The small link between a robot's forearm and hand lets the wrist bend in two directions, 30° each way. Datum: the upper pivot's middle, x across the hand, y from palm to back, z up, in mm.

- Upper pivot: a fixed 4 mm steel pin along x, held in two forearm rails whose inner faces are at x = ±15.
- Lower pivot: a fixed 4 mm steel pin along y at z = −13, held in two hand lugs whose inner faces are at y = ±7.
- Between the lugs, the hand's body comes within 11 of the lower pin.
- Two actuators beside the link pull or push the hand with up to 150 N each, together or opposed. The payload adds 15 N. If the hand is held fast, the forearm can twist it with 9 N m.
- Slow rocking motion, dry, indoors, with little side play.
- Ten a year.

Worked through, both actuators and the payload put about 315 N on each pin. On the shorter bore that is 315 / (4 × 13.8) = 5.7 MPa, low enough for a slow steel pin to run directly in anodised 7075-T6 without bushes. If the hand is held fast, 9 N m of twist presses the ends of that bore with 9,000 / (4 × 13.8² / 6) = 71 MPa, which the metal bears.

The shape is a T, milled from bar. The head is 29.8 mm long and fills the space between the forearm's rails; the body is 13.8 mm thick and fills the space between the hand's lugs. That leaves 0.1 mm on each side at both pivots, which holds the hand against side play without pinching.

Both bores are 4.05 mm. The head is 10 mm high, for 3 mm of metal round the upper pin. The foot is rounded to about 6 mm about the lower pin, for 4 mm of metal, and clears the hand's body by 5 mm at any angle. Radii where head and foot meet suit the cutter and avoid a sharp notch.

The part in build123d (millimetres):

```python
"""Wrist cross."""

import math
from types import SimpleNamespace as Sizes
from build123d import *

X = Vector(1, 0, 0)
Y = Vector(0, 1, 0)
CUT = Mode.SUBTRACT


def moved_by(place, point):
    return (place * Location(Vector(point))).position


def turned_by(place, way):
    return moved_by(place, way) - place.position


def aim(origin, z_dir, x_dir=None):
    """A place whose z looks along z_dir; x as near to x_dir as it can be."""
    z_dir = Vector(z_dir).normalized()
    x_dir = Vector(x_dir) if x_dir is not None else X if abs(z_dir.X) < 0.9 else Y
    return Location(Plane(Vector(origin), x_dir=x_dir - z_dir * x_dir.dot(z_dir), z_dir=z_dir))


FOREARM_FRAME = Sizes(inner=15, outer=21, half=8, bar=10)
WRIST_DROP, WRIST_PIN = 13, 4
WRIST_CROSS = Sizes(x=FOREARM_FRAME.inner - 0.1, y=7, lug=16)


def outline(corners):
    """A face through (u, v) corners; a third number rounds that corner."""
    points, runs = [Vector(c[0], c[1]) for c in corners], []
    for k, corner in enumerate(corners):
        here, radius = points[k], corner[2] if len(corner) > 2 else 0
        back, on = (points[k - 1] - here).normalized(), (points[(k + 1) % len(points)] - here).normalized()
        half = math.radians(back.get_angle(on)) / 2
        if radius:
            run = radius / math.tan(half)
            runs.append((here + back * run, here + (back + on).normalized() * (radius / math.sin(half) - radius), here + on * run))
        else:
            runs.append((here,))
    return joined(runs)


def joined(runs):
    """A face from arcs (three points) and corners (one point), with straight lines between them."""
    edges = []
    for run, following in zip(runs, runs[1:] + runs[:1]):
        if len(run) == 3:
            edges.append(Edge.make_three_point_arc(*run))
        if (run[-1] - following[0]).length > 1e-5:
            edges.append(Edge.make_line(run[-1], following[0]))
    return Face(Wire(edges))


def symmetric(half):
    """All corners of an outline, from those with u >= 0."""
    return [*half, *((-c[0], *c[1:]) for c in reversed(half) if c[0])]


def prism(axis, face, start, end, mode=Mode.ADD, at=Location()):
    """Extrudes a sketch along x (u, v are y, z), y (x, z) or z (x, y)."""
    start, end = sorted((start, end))
    plane = {"x": Plane.YZ.offset(start), "y": Plane.XZ.offset(-end), "z": Plane.XY.offset(start)}[axis]
    extrude(face.moved(at * plane.location), amount=end - start, dir=turned_by(at, plane.z_dir), mode=mode)


def half_section(corners):
    """The sketch of a round piece from (radius, z) corners; a third number chamfers that corner."""
    points, spots = [Vector(c[0], 0, c[1]) for c in corners], []
    for k, corner in enumerate(corners):
        sides = (points[k - 1], points[(k + 1) % len(points)])
        spots += [points[k] + (p - points[k]).normalized() * corner[2] for p in sides] if len(corner) > 2 else [points[k]]
    return Face(Wire.make_polygon(spots))


def bored(corners, spots, way):
    """Cuts holes of one (radius, depth) profile."""
    tool = Solid.revolve(half_section(corners), 360, Axis.Z)
    add([tool.moved(aim(p, way)) for p in spots], mode=CUT)


def holes(diameter, spots, way, depth, lead_in=0):
    """Through holes; lead_in chamfers the mouth."""
    mouth = [(diameter / 2 + lead_in, 0), (diameter / 2, lead_in)] if lead_in else [(diameter / 2, 0)]
    bored([(0, 0), *mouth, (diameter / 2, depth), (0, depth)], spots, way)


w = WRIST_CROSS
with BuildPart() as cross:
    prism("y", outline(symmetric([(6, -WRIST_DROP - 6, 5.9), (6, -5, 3), (w.x, -5), (w.x, 5)])), -w.y + 0.1, w.y - 0.1)
    holes(WRIST_PIN + 0.05, [(-w.x, 0, 0)], X, 2 * w.x)
    holes(WRIST_PIN + 0.05, [(0, -w.y, -WRIST_DROP)], Y, 2 * w.y)

result = cross.part
```
